Every vehicle must show its maker's data, serial number, mass and permitted load where an inspector can read them, and it works outdoors in rain and spray for years. The plate sits on the painted steel end wall.

Datum is the plate's own centre. The wall has four M3 threads at (±43.5, ±36.5). A round lamp begins 95 mm to the right, and the wall's lower edge is 57 mm below; above and to the left there is room. The screws have button heads of 5.7 mm. There is no load beyond washing and the odd knock, but people brush past, so nothing may catch a sleeve. We need 20 a year, each with its own text.

Each plate has its own text and there are only 20 a year, so it is a flat blank that can be marked singly. I choose 5052-H32 aluminium, 0.91 mm thick: it stands wet weather, takes anodising, and lies flat under four screws.

The size follows from the threads. With 5 mm from each hole's centre to the edge, the plate is 97 × 83 mm, and a 5.7 mm head lies wholly on it with 2 mm to spare. It stays 46 mm short of the lamp and 15 mm above the wall's lower edge.

The holes are 3.4 mm, which takes up small errors in the tapped wall. The corners are rounded to 3 mm so that they don't catch on clothing. Laser cutting does outline and holes in one pass.

The model, in build123d:

```python
"""Rating plate."""

from build123d import *

T1 = 0.91
CLEAR = {3: 3.4, 4: 4.5, 5: 5.5, 6: 6.6, 8: 9, 10: 11, 12: 13.5, 16: 17.5}  # clearance holes, ISO 273
RATING_SIZE = (97, 83)


def corners(dx, dy, about=(0, 0)):
    return [(about[0] + i * dx, about[1] + j * dy) for i in (-1, 1) for j in (-1, 1)]


def holes(points, d):
    """Round holes in the open sketch."""
    with Locations(*points):
        Circle(d / 2, mode=Mode.SUBTRACT)


RATING_SCREWS = corners(RATING_SIZE[0] / 2 - 5, RATING_SIZE[1] / 2 - 5)

with BuildPart() as plate:
    with BuildSketch():
        RectangleRounded(*RATING_SIZE, 3)
        holes(RATING_SCREWS, CLEAR[3])
    extrude(amount=T1)

result = plate.part
```
